- Carries the motor of a feed auger and closes the front of the auger's tube on a drone's seed spreader.
- Datum: centre of the tube's mouth; z forward, away from the tube; y up.
- Tube: 63 mm bore. Its flange has 4 mm holes at x ±66 and reaches down to y -38.
- Motor, in front: 36 mm across, 320 g, with a centring boss 12 mm across and 2.5 mm long, and M3 threads at x ±14. Peak torque 2.5 N m.
- Motor driver, in front: M3 threads at x ±14, y -43.
- A round cover closes over both: 112 mm outside, 107 mm inside, with screw bosses at x ±66.
- Seed dust must stay out of the motor's room. Fertiliser, hosing, 5 g landings.
- 10,000 a year.

Three things have to share one axis here: tube, motor and cover. I let one moulded nylon disc centre them all. It is 112 mm across and 3 mm thick.

At the back, a hollow spigot of 62.7 mm enters the tube by 5 mm. It centres the auger and leaves dust only a narrow gap. At the front, a low ring of 106.4 mm locates the cover. A 12.2 mm hole in the middle takes the motor's boss.

The motor's two screws go in from behind, with their heads inside the hollow spigot. At 2.5 N m each holds 2,500 / 28 = 89 N. The driver's screws sit at y -43, below the flange's edge, so their heads don't lift the plate off it.

Ears on both sides carry 4 mm holes at x ±66. One pair of screws passes through flange and plate into the cover, and each holds only 19 N against the motor's torque.

The model, in build123d:

```python
"""Drive plate."""

from functools import cache
from build123d import *

DRAFT = 1.0
CLEAR = {2.9: 3.3, 3: 3.4, 3.5: 4.0, 4: 4.5, 5: 5.5, 6: 6.6}
DRIVE_SCREW = 66
AUGER_TUBE = 63
GEARMOTOR_SCREW = 14
DRIVE_D = 112
HERE = Location()
ADD = Mode.ADD
CUT = Mode.SUBTRACT
APART = Mode.PRIVATE


def outline(points, r=0):
    area = sum(a[0] * b[1] - a[1] * b[0] for a, b in zip(points, points[1:] + points[:1]))
    face = Face(Wire.make_polygon([(x, y, 0) for x, y in (points if area > 0 else points[::-1])]))
    return face.fillet_2d(r, face.vertices()) if r else face


def rect(x0, x1, y0, y1, r=0):
    return outline([(x0, y0), (x1, y0), (x1, y1), (x0, y1)], r)


def panel(long, wide, r=0, x=0, y=0):
    return rect(x - long / 2, x + long / 2, y - wide / 2, y + wide / 2, r)


def disc(d, x=0, y=0):
    return Face(Wire.make_circle(d / 2, Plane((x, y, 0))))


def around(count, start=0):
    return [Rot(0, 0, start + 360 * k / count) for k in range(count)]


def spots(points):
    return [Pos(*p) for p in points]


def feature(solid, at, mode):
    """Adds or cuts a solid at one place, or at each of a pattern."""
    copies = [place * solid for place in (at if isinstance(at, list) else [at])]
    if mode != APART:
        add(copies, mode=mode)
    return copies[0]


def pad(sketch, z0, z1, draft=0, at=HERE, mode=ADD):
    """Extrudes a sketch from z0 to z1; with draft it narrows toward z1."""
    solid = extrude(sketch, abs(z1 - z0), dir=(0, 0, 1), taper=draft, mode=APART).solid()
    return feature(Pos(0, 0, z0) * (solid if z1 > z0 else solid.mirror(Plane.XY)), at, mode)


def pocket(sketch, z0, z1, draft=0, at=HERE):
    pad(sketch, z0, z1, draft, at, CUT)


@cache
def make_drive_plate():
    with BuildPart() as p:
        pad(disc(DRIVE_D), 0, 3, DRAFT)
        pad(panel(2 * DRIVE_SCREW + 18, 20, 6), 0, 3, DRAFT)
        pad(disc(AUGER_TUBE - 0.3), 0, -5, 2)
        pocket(disc(AUGER_TUBE - 5), -5, 0, 2)
        pad(disc(DRIVE_D - 5.6), 3, 6, 3)
        pocket(disc(DRIVE_D - 9), 6, 3, 2)
        pocket(disc(12.2), 0, 3)
        pocket(disc(CLEAR[3], GEARMOTOR_SCREW), 0, 3, at=around(2))
        pocket(disc(CLEAR[3.5], DRIVE_SCREW), 0, 3, at=around(2))
        pocket(disc(CLEAR[3]), 0, 3, at=spots([(-14, -43), (14, -43)]))
    return p.part


result = make_drive_plate()
```
